Design the axle on which the fingers of a prosthetic hand swing. Distances are from the index finger's outer face.

| On the axle | From–to, mm | Bore, mm |
|---|---|---|
| Index finger; its bush starts 2 mm in | 0–7 | 7 at the face, bush 5 |
| Front plate | 7.1–11.1 | 5 |
| Middle finger; its bush starts 2 mm in | 18.5–25.5 | 7 at the face, bush 5 |
| Toothed arc | 25.6–27.6 | 5.2 |
| Ring finger core | 27.9–44.3 | 5.1 |
| Back plate | 44.6–48.6 | 5 |
| Little finger core | 48.9–56.4 | 5.1 |

It goes in from the index side before the back plate and the little finger core are added, must keep everything on, and must come out again for service. If the fingertips are prised with 40 N, one finger can load it with 300 N. Grease and some sweat; 200 a year.

Worst is 300 N at the middle finger's bush, about 12 mm from the front plate in a 33.5 mm span. That bends the pin with roughly 300 × 11.9 × 21.6 / 33.5 = 2300 N mm, or 190 MPa in a 5 mm round. Strength is easy; wear in the bushes and sweat matter more. So it is 420 stainless, turned, hardened and ground to 4.96 mm, for a running fit in the 5 mm bores.

The head is 9 mm across and 0.9 mm thick. The index finger's hole is open at 7 mm for its first 2 mm, so a 7 mm head could sink into it; 9 mm bears on the finger's face.

At the other end a 3.2 mm groove takes a standard E-clip, 0.3 mm beyond the little finger's core. A 1.2 mm land behind the groove backs the clip. With the clip off, the plain shank draws straight out.

The model, in OpenSCAD:

```openscad
// Finger pin. z runs from under its head, 0.1 outside the index finger's outer face, toward the clip.

$fn = 96;

EDGE = 0.3; // broken edges and lead-ins
RUN = 0.04; // play of running fits
SIDE_PLAY = 0.1;
END_PLAY = 0.3; // where rolled plate is in the stack
// y of the two plates' outer faces
FRAME_FRONT = -20.5;
FRAME_BACK = 21;
PIN_D = 5;
PIN_HEAD_T = 0.9;
FINGER_PIN_HEAD_D = 9;
CLIP_GROOVE_D = 3.2;
CLIP_T = 0.6;
CLIP_LAND = 1.2;
LINER_FLANGE_T = 1;
DIGIT_T = 6;
INDEX_Y = FRAME_FRONT - SIDE_PLAY - LINER_FLANGE_T - DIGIT_T;
LITTLE_HUB_L = 7.5;

LITTLE_HUB_Y = FRAME_BACK + END_PLAY;
CLIP_Y = LITTLE_HUB_Y + LITTLE_HUB_L + END_PLAY; // of the fingers' pin

// A cross pin, from its head to its clip.
module headed_pin(head_d, head_y, clip_y) {
    groove = clip_y - head_y;
    head_r = head_d / 2;
    r = (PIN_D - RUN) / 2;
    groove_r = CLIP_GROOVE_D / 2;
    end = groove + CLIP_T + SIDE_PLAY / 2;
    tip = end + CLIP_LAND;

    rotate_extrude()
        polygon([
            [0, -PIN_HEAD_T],
            [head_r - EDGE, -PIN_HEAD_T],
            [head_r, -PIN_HEAD_T + EDGE],
            [head_r, 0],
            [r, 0],
            [r, groove],
            [groove_r, groove],
            [groove_r, end],
            [r, end],
            [r, tip - EDGE],
            [r - EDGE, tip],
            [0, tip]
        ]);
}

headed_pin(FINGER_PIN_HEAD_D, INDEX_Y - SIDE_PLAY, CLIP_Y);
```
